A fan blows air up through the compressor's cooler and out of vents in the roof. Beyond the cooler's front and rear ends there are gaps through which air could reach the vents without passing the cooler. Shut both, with one part that fits either end.

Measure down from the roof's underside and outward from the middle of the cabinet's depth.

- **Vents:** end 260 mm out.
- **Cooler:** its end tanks reach from 219 to 265 mm out; their tops are 53 mm down.
- **Side walls of the duct:** 189 mm apart. One is the roof's own side, whose lip turns in by 25 mm, its top also 53 mm down. The other is a plain sheet.

The air is warm and dusty, and its pressure is slight. The part stays with the roof when that is lifted off. We need 1,600 a year.

A small plate over each of the cooler's end tanks closes the way round the core. It only has to stop air, so 1 mm DC01 is enough, laser-cut, folded, spot-welded under the roof and painted with it.

The plate is 186 mm wide for a duct of 189 mm. It is 52 mm high, which leaves 1 mm above the cooler, so the roof can be set down without touching it. Its 15 mm welding lip is folded to one side only. Placed with the lip outward, the plate covers no vent.

Where the roof's lip runs under the plate, several folds add up their errors, and 1 mm would be little. The lower corner is therefore notched, 25 mm wide and 6 mm high, which leaves 7 mm over the lip. Both corners have the notch, so the same piece serves front and rear, turned round. The spare notch leaks little: 150 mm².

CAD program (FreeCAD, mm):

```python
"""Exhaust end. Spot-welded under the roof, over an end tank of the cooler: it keeps air that has not passed the cooler from the vents.
Origin on the roof's underside, in the middle of the plate's width and in its inner face, which stands 262 mm out from the middle of the cabinet's depth; y points outward, z up."""

import math

import FreeCAD as App
import Part
from FreeCAD import Vector

ROOF_H = 55
PANEL_T = 1
LIP = 25
BAFFLE_X = 190
WELD_LIP = 15
HEADER_H = 92
COOLER_DROP = 45


def bend(x, t, radius):
    """A quarter arc from the sheet to its flange, round the centre of the bend."""
    centre = Vector(x, 2 * t, -2 * t)
    d = radius * math.sqrt(0.5)
    return Part.Arc(
        centre + Vector(0, -radius, 0),
        centre + Vector(0, -d, d),
        centre + Vector(0, 0, radius),
    ).toShape()


half, drop = BAFFLE_X / 2 - 2, ROOF_H - PANEL_T + COOLER_DROP - HEADER_H / 2 - 1
t = PANEL_T

# The sheet and its weld lip in section, drawn at the -x end
outer = bend(-half, t, 2 * t)
inner = bend(-half, t, t)
sheet = Part.makePolygon([
    Vector(-half, t, -2 * t),
    Vector(-half, t, -drop),
    Vector(-half, 0, -drop),
    Vector(-half, 0, -2 * t),
])
lip = Part.makePolygon([
    Vector(-half, 2 * t, 0),
    Vector(-half, WELD_LIP, 0),
    Vector(-half, WELD_LIP, -t),
    Vector(-half, 2 * t, -t),
])
profile = Part.Wire(sheet.Edges + [outer] + lip.Edges + [inner])
body = Part.Face(profile).extrude(Vector(2 * half, 0, 0))

# room for the roof's lip, either way round
notches = [
    Part.makeBox(2 * LIP, PANEL_T, 12, Vector(x - LIP, 0, -drop - 6))
    for x in (-half, half)
]

result = body.cut(notches).removeSplitter()
Part.show(result)
```
